- Reinforces the top rail of a sliding door where a vertical M12 bolt hangs it from a trolley.
- The rail is a 50.8 mm square steel tube with a 2 mm wall. Datum: the bolt's axis, through the rail's middle.
- The bolt's sleeve needs a 22 mm hole in the rail's upper wall, and the bolt a 12.5 mm one in the lower.
- Nuts, 18 mm across flats, sit on the rail's top and underside and must stay free for a spanner.
- Only the rail's outer side face is free for this piece.
- The door weighs about 60 kg; a knock can put all of it on one bolt.
- Two bolts a door, two doors a cell: 240 a year.

The two holes take the most useful metal out of the rail, in its upper and lower walls, and cost about 41,000 mm⁴ of its 149,000. The only free place to put some back is the outer face.

A flat plate does that with thin sheet. It is 1.9 mm mild steel, as tall as the rail, 50.8 mm, and lies on the outer face. Standing on edge, it has 1.9 × 50.8³ / 12 = 20,800 mm⁴, roughly half of the loss. It is 104 mm long, so that it bridges the bolt and is welded down both ends to sound wall. The rail's corners are rounded, and each weld runs on the 42 mm of flat between them.

A folded hat of the same sheet, with a 40 mm crown standing 18 mm out, would hardly reinforce the rail. Bending would reach the crown only through the two webs, 16 mm deep, which flex like leaf springs: for each mm of height the pair has a stiffness of (1.9 / 16)³ / 2 = 0.0008 E, against 1.9 / 38 = 0.05 E for the crown. Under 2% of the crown would work, about 350 mm⁴.

The drilled rail doesn't break without the plate: with 60 kg on one bolt, 130 mm from one stile and 1,120 mm from the other, it bends with 590 × 130 × 1,120 / 1,250 = 69,000 N mm. On 108,000 / 25.4 = 4,250 mm³ that is under 20 MPa, and under 40 if a knock doubles it, where mild steel yields at 235.

The plate adds little against twisting when the door swings. Nothing covers the nuts above and below. It is sheared to a plain rectangle, with no bend and no special tool.

CAD program (build123d, mm):

```python
"""Door hanger.

The origin is at one end, on the rail's outer face and level with its underside: x runs along the rail, y up, z outward.
The bolt's axis is parallel to y, at x = 52 and z = -25.4.
"""

from build123d import *

GAUGE_14 = 1.9


def corners(length, width, at=(0, 0)):
    return [(at[0] + i * length / 2, at[1] + j * width / 2) for i, j in ((-1, -1), (1, -1), (1, 1), (-1, 1))]


DOOR_TUBE = 50.8
DOOR_HANGER = (104, DOOR_TUBE)  # length along the rail, and height; it is flat, because a folded hat's webs would flex


def shape(points, radius=0, plane=Plane.XY):
    """A sketched polygon with rounded corners."""
    with BuildSketch(plane, mode=Mode.PRIVATE) as sketch:
        turning = sum(a[0] * b[1] - a[1] * b[0] for a, b in zip(points, [*points[1:], points[0]]))
        Polygon(*(points if turning > 0 else points[::-1]), align=None)
        if radius:
            fillet(sketch.vertices(), radius)
    return sketch.sketch


with BuildPart() as part:
    extrude(shape(corners(*DOOR_HANGER, (DOOR_HANGER[0] / 2, DOOR_HANGER[1] / 2))), GAUGE_14, dir=(0, 0, 1))

result = part.part
```
